Two fingers of a powered glove share one cord, and a ball nut in a tube draws both its ends in. Design the piece on the nut that the cord runs round.

- Datum: z is the screw's axis, with z = 0 at the nut's front shoulder and +z toward the fingers.
- The nut has an M10 x 0.75 spigot, 6 mm long; its 6 mm screw, of 2 mm lead, passes through.
- The tube's bore is 14 mm. Two grooves along ±x, 3 mm wide and 15.6 mm across, must stop rotation.
- A stop collar, 8.8 mm in diameter, meets the piece at z = 17.
- The 1.2 mm cord leaves at radius 5.5 mm, at 130 and -50 degrees from +x.
- Both ends together pull 220 N. When one finger stops, the cord must slide on.
- The cord is changed with only the front 8 mm wound out of the tube.
- A 3 x 1 mm magnet faces outward at z = 14, 40 degrees from +x.
- 100 a year.

A pulley would let the cord slide best, but the screw runs through the middle of the space. So the cord goes round the screw in a fixed groove, 9.8 mm in diameter. Two curved slots, opposite each other, turn it forward to its exits. Equal legs then pull the nut along its axis.

The cord turns through 360 degrees in all. At a friction of 0.1 one leg can hold 1.9 times the other, so the surface matters: hard anodised and sealed with PTFE.

Slots and groove are open outward, and the groove ends 7.6 mm from the front. With the piece wound out, the cord is laid in from the side without threading. The slots are 1.6 mm wide.

The slots have a round floor, flush with the groove's, so the cord lies 5.5 mm from the axis all the way to its exits. A flat floor at that depth would stand 0.1 mm or more above the groove's where the cord crosses, and the taut cord would fray on the corner between that floor and the groove's front wall. Slots and groove are polished before the piece is anodised.

Two lugs, 15.4 mm across and 2.9 mm wide, hold the screw's 70 mNm with about 5 N each. The section under the groove carries 220 N on 43 mm², or 5.1 MPa, and about twice that when the legs pull most unevenly. Turned 7075 gives strong threads at little weight.

CAD program (CadQuery, mm):

```python
"""Tendon hook. Screws on the ball nut. Its lugs run in the housing's rails, and the tendon slides in by one curved slot, round the groove, and out by the other."""

import math
import cadquery as cq

TENDON_D = 1.2
TENDON_BORE = 1.6
EDGE_BREAK = 0.3
NUT_THREAD = 10
NUT_PITCH = 0.75
HOOK_D, HOOK_LENGTH, HOOK_BORE, HOOK_NECK, LUG_D, LUG_WIDTH, LUG_LENGTH, LUG_ROOT = 13.7, 17, 6.4, 12, 15.4, 2.9, 4, 1.2
HOOK_THREAD_DEPTH, HOOK_DRILL_DEPTH = 7.2, 8.4
MAGNET = (3, 1)
MAGNET_Z = 14
MAGNET_ANGLE = 40
MAGNET_PLAY = 0.1
MAGNET_FLOOR = HOOK_D / 2 - EDGE_BREAK - MAGNET[1]
SLOT_RADIUS, SLOT_Z, GROOVE_D, GROOVE_WIDTH = 3, 13.5, 9.8, 1.85
SLOT_CUT, GROOVE_Z = 3.6, SLOT_Z - SLOT_RADIUS + TENDON_BORE / 2  # the slots are drawn down to the first, then filled up to the groove's floor
WRAP_RADIUS = SLOT_RADIUS - (TENDON_BORE - TENDON_D) / 2  # of the taut tendon


def turned(*profile):
    """The solid of revolution of a profile of (diameter, z)."""
    return cq.Workplane("XZ").polyline([(d / 2, z) for d, z in profile]).close().revolve(360, (0, 0, 0), (0, 1, 0))


def lugs():
    return (
        cq.Workplane("XY")
        .circle(HOOK_NECK / 2)
        .extrude(LUG_LENGTH)
        .union(cq.Workplane("XY").rect(LUG_D + 2, LUG_WIDTH).extrude(LUG_LENGTH))
        .edges("|Z")
        .edges(cq.selectors.BoxSelector((-HOOK_NECK / 2, -LUG_WIDTH, -1), (HOOK_NECK / 2, LUG_WIDTH, LUG_LENGTH + 1)))
        .fillet(LUG_ROOT)
    )


def tendon_slot(body_d, side, shank=0):
    outer, inner = SLOT_RADIUS + TENDON_BORE / 2, SLOT_RADIUS - TENDON_BORE / 2
    x, z, c = WRAP_RADIUS, shank + SLOT_Z, math.sqrt(0.5)
    return (
        cq.Workplane("XZ", origin=(0, side * SLOT_CUT, 0))
        .moveTo(x, z - outer)
        .threePointArc((x - outer * c, z - outer * c), (x - outer, z))
        .lineTo(x - outer, z + HOOK_LENGTH)
        .lineTo(x - inner, z + HOOK_LENGTH)
        .lineTo(x - inner, z)
        .threePointArc((x - inner * c, z - inner * c), (x, z - inner))
        .close()
        .extrude(-side * body_d)
        .rotate((0, 0, 0), (0, 0, 1), MAGNET_ANGLE)
    )


def mill_hook(hook, body_d, sides, shank=0):
    """Cuts the lugs, the tendon's slots and the magnet's seat in the hook."""
    waste = cq.Workplane("XY").circle(LUG_D).extrude(LUG_LENGTH).cut(lugs())
    hook = hook.cut(waste)
    for side in sides:
        hook = hook.cut(tendon_slot(body_d, side, shank))
    # This core gives the slots a round floor, flush with the groove's, so that the taut tendon crosses no corner
    start, end = shank + GROOVE_Z - GROOVE_WIDTH, shank + HOOK_LENGTH
    hook = hook.union(turned((HOOK_BORE, start), (GROOVE_D, start), (GROOVE_D, end), (HOOK_BORE, end)))
    seat = (
        cq.Workplane("YZ", origin=(MAGNET_FLOOR, 0, shank + MAGNET_Z))
        .circle((MAGNET[0] + MAGNET_PLAY) / 2)
        .extrude(body_d / 2)
        .rotate((0, 0, 0), (0, 0, 1), MAGNET_ANGLE)
    )
    return hook.cut(seat)


core_d, e, groove_start = NUT_THREAD - NUT_PITCH, EDGE_BREAK, GROOVE_Z - GROOVE_WIDTH
hook = turned(
    (NUT_THREAD, e), (NUT_THREAD + 2 * e, 0), (LUG_D, 0), (LUG_D, LUG_LENGTH), (HOOK_D, LUG_LENGTH), (HOOK_D, groove_start),
    (GROOVE_D, groove_start), (GROOVE_D, GROOVE_Z), (HOOK_D, GROOVE_Z), (HOOK_D, HOOK_LENGTH - e), (HOOK_D - 2 * e, HOOK_LENGTH), (HOOK_BORE, HOOK_LENGTH),
    (HOOK_BORE, HOOK_DRILL_DEPTH), (core_d, HOOK_DRILL_DEPTH), (core_d, HOOK_THREAD_DEPTH), (NUT_THREAD, HOOK_THREAD_DEPTH),
)

result = mill_hook(hook, HOOK_D, (1, -1))
```
